- What it does: holds a micrometer head at the free end of a round bar. The micrometer sets the sideways position of a tape guide.
- Datum: the plane of the micrometer's shoulder, square to the bar. The bar is 9.98 mm in diameter and ends in this plane.
- The micrometer's axis is parallel to the bar and 16.5 mm above it. Its stem is 9.5 mm in diameter and 9.5 mm long.
- A push rod of 7.96 mm on the micrometer's axis comes as near as 20.5 mm to the datum and must not be touched.
- At one end of their travel, trays slide under the block. Their tops are 12.5 mm below the bar's axis and must not be touched.
- At the normal setting a sliding cheek stands 33 mm behind the datum and needs 5 mm to open.
- Bar and micrometer must both be held firmly, yet come loose for adjustment from one side.
- Load: about 7 N along the micrometer. Indoor use.
- 40 a year.

The load is only 7 N, so alignment matters more than strength. One milled block of 6061-T6 with two parallel bores gives it: 10 mm for the bar and 9.5 mm for the micrometer's stem, 16.5 mm apart. Both are made in the same set-up. The bores don't fix the block's angle round the bar: turned by 2.7°, it would touch the push rod. So before the bar's screw is tightened, a straight edge along the flat sides lines the block up with the cheek, which is 22 mm wide too.

The block is 26 mm long. This gives the bar a long grip and leaves the cheek 33 − 26 = 7 mm to open. The stem's bore runs right through at 9.5 mm, so the 7.96 mm push rod can enter from behind without touching.

The section is 22 x 38 mm. Its underside is 10.5 mm below the bar's axis, which clears the trays by 2 mm. It leaves 6.75 mm between the bores and at least 5.5 mm round them, enough thread for M4 set screws. There is one screw for each bore, both entering from the same side. The micrometer's screw sits 5.5 mm behind the datum, so it bears on the 9.5 mm stem.

The upper long edges have 2 mm chamfers, and the block is anodised. A bore of just 9.5 mm would be no wider than the stem, and anodising would close both bores by about 0.01 mm, so the micrometer would not go in. The bores therefore have fits: 10 H7 (0 to +0.015 mm) for the bar and 9.5 G7 (+0.005 to +0.020 mm) for the stem, whose bore is drawn at 9.51 mm. Both are plugged while the block is anodised.

The part in build123d (millimetres):

```python
"""Micrometer block.

The datum, the plane of the micrometer's shoulder, is at y = -56.5, and +y runs behind it.
The bar's axis is at x = 0, z = 12.5, and z is up.
"""

from build123d import *

LEFT = (-1, 0, 0)
RIGHT = (1, 0, 0)
FRONT = (0, -1, 0)
BACK = (0, 1, 0)
BELOW = (Align.CENTER, Align.CENTER, Align.MAX)
CUT = Mode.SUBTRACT
DRILL_POINT = 0.3  # of 118 degrees, in diameters
STEM_D = 9.5
STEM_BORE = 9.51  # 9.5 G7; both bores are plugged while the block is anodised
GUIDE_BLOCK_W = 22
GUIDE_BLOCK_TOP = 40
BAR_Z = 12.5
PUSH_Z = 29
GUIDE_FRONT = (-56.5, -30.5)
BAR_BORE = 10  # H7
GUIDE_SET_SCREWS = [(23, BAR_Z, 5), (-36, BAR_Z, 5), (-51, PUSH_Z, STEM_D / 2)]  # y, z and the radius that each bears on; the first is not in this block


def seat(point, out):
    """A place at a point, with z along out; y stays upright where it can."""
    across = {LEFT: FRONT, RIGHT: BACK, BACK: LEFT}.get(out, RIGHT)
    return Location(Plane(origin=point, x_dir=across, z_dir=out))


def seats(points, out):
    return [seat(point, out) for point in points]


def pair(apart):
    return (-apart / 2, apart / 2)


def block(x0, x1, y0, y1, z0, z1, mode=Mode.ADD):
    """A box between two values on each axis."""
    with Locations(((x0 + x1) / 2, (y0 + y1) / 2, (z0 + z1) / 2)):
        Box(abs(x1 - x0), abs(y1 - y0), abs(z1 - z0), mode=mode)


def drill(places, d, depth, pointed=False):
    with Locations(*places):
        Cylinder(d / 2, depth, align=BELOW, mode=CUT)
        if pointed:
            with Locations((0, 0, -depth)):
                Cone(0, d / 2, DRILL_POINT * d, align=BELOW, mode=CUT)


def tap(places, thread, depth):
    drill(places, thread, depth)


def guide_body(part, ys, bottom, bar, push):
    """A block with a bore for the bar and, above it, one on the push rod's axis; here that one holds the micrometer's stem."""
    block(*pair(GUIDE_BLOCK_W), *ys, bottom, GUIDE_BLOCK_TOP)
    chamfer(part.edges().filter_by(Axis.Y).group_by(Axis.Z)[-1], 2)
    drill([seat((0, ys[1], BAR_Z), BACK)], bar, ys[1] - ys[0])
    drill([seat((0, ys[1], PUSH_Z), BACK)], push, ys[1] - ys[0])


with BuildPart() as holder:
    guide_body(holder, GUIDE_FRONT, 2, BAR_BORE, STEM_BORE)
    tap(seats([(GUIDE_BLOCK_W / 2, y, z) for y, z, _ in GUIDE_SET_SCREWS[1:]], RIGHT), 4, GUIDE_BLOCK_W / 2)

result = holder.part
```
